- Core sheet of a tiny jumping robot's two body halves and two stop tabs, and the flexing joint between the halves.
- Datum: fold line, Y outward along each half. Stiff skins cover both faces from Y 0.3 to 10, 4 mm wide. Their window is 1.3 wide to Y 9.3, and 2.1 wide from Y 2.6 to 6.7.
- A separate trigger sheet starts at Y 2.6 and must be free of this one.
- Stop tabs: one a half, on opposite sides. Seam at X 2, Y 0.3 to 2.0; folded up 105° at 0.1 radius. Tab corners from mid-seam, towards the fold line and up: (−0.85, 0), (1.20, 0), (2.70, 1.4), (−0.85, 1.4).
- Set, each half stands 21° above level, held by 0.0080 N mm: a pull of 21.5 mN, on average 0.373 mm above the bent film. Hanging legs oppose this with 0.0035 N mm.
- Compression across the joint: 57 mN.
- Travel: 110° from set, at most 164°.
- Air to 100 °C; 5 a year.

The joint must push back with less than 0.0080 − 0.0035 = 0.0045 N mm when set, yet not buckle at 57 mN.

I use 0.023 mm PET, laser cut as the core of a pressed panel. Only the stop tabs are folded afterwards; the joint stays flat as made. Bare film crosses the 0.6 mm gap as four straps of 0.2 mm, at both edges of each rail. At 4 GPa they push back with 0.0040 N mm and buckle at 0.089 N. Straps of 0.25 mm would hold 0.11 N but push back with 0.0050 N mm. That is 0.0005 N mm too much, so the body could spring open when it is lifted. PET softens above about 75 °C, so the buckling load must also be tested warm. Film over the full 2.7 mm of rail would give 0.013 N mm and open the body.

A 0.1 mm slit behind Y 2.6 parts this sheet from the trigger's. Elsewhere the film follows the skins' outline, so it adds no loose edges.

The weak spot is life. The film strains by 2.3% at 110° and 4.1% at 164°, where it may take a set.

CAD program (build123d, mm):

```python
"""Hinge film. The core of both frames and both stoppers; its two bare straps across the gap in each rail are the centre hinge."""

from math import copysign, cos, radians, sin, tan
from build123d import *

GLASS = 0.025
ADHESIVE = 0.0125  # acrylic sheet, tacked to the glass and cut with it, so that the fold gaps stay free of glue
FILM = 0.023
FOLD_R = 0.1  # middle of the film at a locked fold
HALF = 10
WIDTH = 4
WINDOW = 1.3
BAY_WIDTH = 2.1
END_BAR = 0.7
TILT = 21  # each half above level, cocked
HINGE_GAP = 0.6  # bare film between the halves, made flat
HINGE_STRAP = 0.2  # the film crosses the gap at both edges of each rail, narrow enough that the body stays cocked when lifted
BEAM_ROOT = 2.6
BEAM_LENGTH = 3.4
CROSS_BAR = 0.5
SLIT = 0.2
FILM_SLIT = 0.1  # parts the film behind the roots, on the neutral plane between unbroken skins
STOPPER_ROOT = 2
STOPPER_HEIGHT = 1.4
STOPPER_FOLD = 105
PLATE = GLASS + ADHESIVE
FILM_Z = -FILM / 2
PLATE_Z = FILM / 2
SKIN = PLATE_Z + PLATE
HINGE_R = HINGE_GAP / 2 / tan(radians(TILT))
RAIL = (WIDTH - WINDOW) / 2
RAIL_X = (WIDTH + WINDOW) / 4
STRAPS_X = [rail + edge * (RAIL - HINGE_STRAP) / 2 for rail in (-RAIL_X, RAIL_X) for edge in (-1, 1)]
BAY_LENGTH = BEAM_LENGTH + CROSS_BAR + SLIT
STOPPER_SEAM = STOPPER_ROOT - HINGE_GAP / 2
FROM_EDGE = (Align.CENTER, Align.MIN)


def past(edge, angle, radius=FOLD_R):
    """Where the laminate goes on after a fold about the X of `edge`; a positive angle folds up."""
    rise = copysign(radius, angle)
    return edge * Pos(0, 0, rise) * Rot(angle, 0, 0) * Pos(0, 0, -rise)


HINGE_EDGE = Pos(0, HINGE_GAP / 2) * Rot(0, 0, 180)
STOPPER_EDGE = Pos(WIDTH / 2, HINGE_GAP / 2 + STOPPER_SEAM / 2) * Rot(0, 0, -90)
STOPPER_AT = past(STOPPER_EDGE, STOPPER_FOLD)
BEAM_EDGE = Pos(0, BEAM_ROOT)
HALVES = [Rot(0, 0, turn) * Rot(TILT, 0, 0) for turn in (0, 180)]


def frame_outline():
    """Two rails and the end bar, round a window that widens to a bay for the trigger."""
    with BuildSketch() as frame:
        with Locations((0, HINGE_GAP / 2)):
            Rectangle(WIDTH, HALF - HINGE_GAP / 2, align=FROM_EDGE)
        Rectangle(WINDOW, HALF - END_BAR, align=FROM_EDGE, mode=Mode.SUBTRACT)
        with Locations(BEAM_EDGE):
            Rectangle(BAY_WIDTH, BAY_LENGTH, align=FROM_EDGE, mode=Mode.SUBTRACT)
    return frame.sketch


def stopper_outline():
    """A tab that reaches past the hinge; its slanted edge lies on the other half's rail when cocked."""
    cocked = radians(2 * TILT)
    slant = []
    for height in (0, STOPPER_HEIGHT):
        inner = (STOPPER_AT * Pos(0, height, SKIN)).position
        slant.append((inner.Y + (inner.Z * cos(cocked) - SKIN) / sin(cocked), height))
    with BuildSketch() as stopper:
        Polygon((-STOPPER_SEAM / 2, 0), *slant, (-STOPPER_SEAM / 2, STOPPER_HEIGHT), align=None)
    return stopper.sketch


def fold(edge, angle, width, radius=FOLD_R, places=(0,), z=FILM_Z, thickness=FILM):
    """The curved part of one layer, from `edge` through `angle`."""
    way = copysign(1, angle)
    with BuildPart() as curve:
        with BuildSketch(Plane(edge * Rot(90, 0, 0))):
            with Locations([(x, z) for x in places]):
                Rectangle(width, thickness, align=FROM_EDGE)
        revolve(axis=Axis((edge * Pos(0, 0, way * radius)).position, Plane(edge).x_dir * way), revolution_arc=abs(angle))
    return curve.part


def film_outline():
    """The film in one half of the frame."""
    with BuildSketch() as core:
        add(frame_outline())
        with Locations(BEAM_EDGE):
            Rectangle(BAY_WIDTH, FILM_SLIT, align=(Align.CENTER, Align.MAX), mode=Mode.SUBTRACT)
    return core.sketch


with BuildPart() as film:
    for half in HALVES:
        extrude(half * Pos(0, 0, FILM_Z) * film_outline(), amount=FILM)
        add(fold(half * STOPPER_EDGE, STOPPER_FOLD, STOPPER_SEAM))
        extrude(half * STOPPER_AT * Pos(0, 0, FILM_Z) * stopper_outline(), amount=FILM)
    add(fold(HALVES[0] * HINGE_EDGE, 2 * TILT, HINGE_STRAP, HINGE_R, STRAPS_X))

result = film.part
```
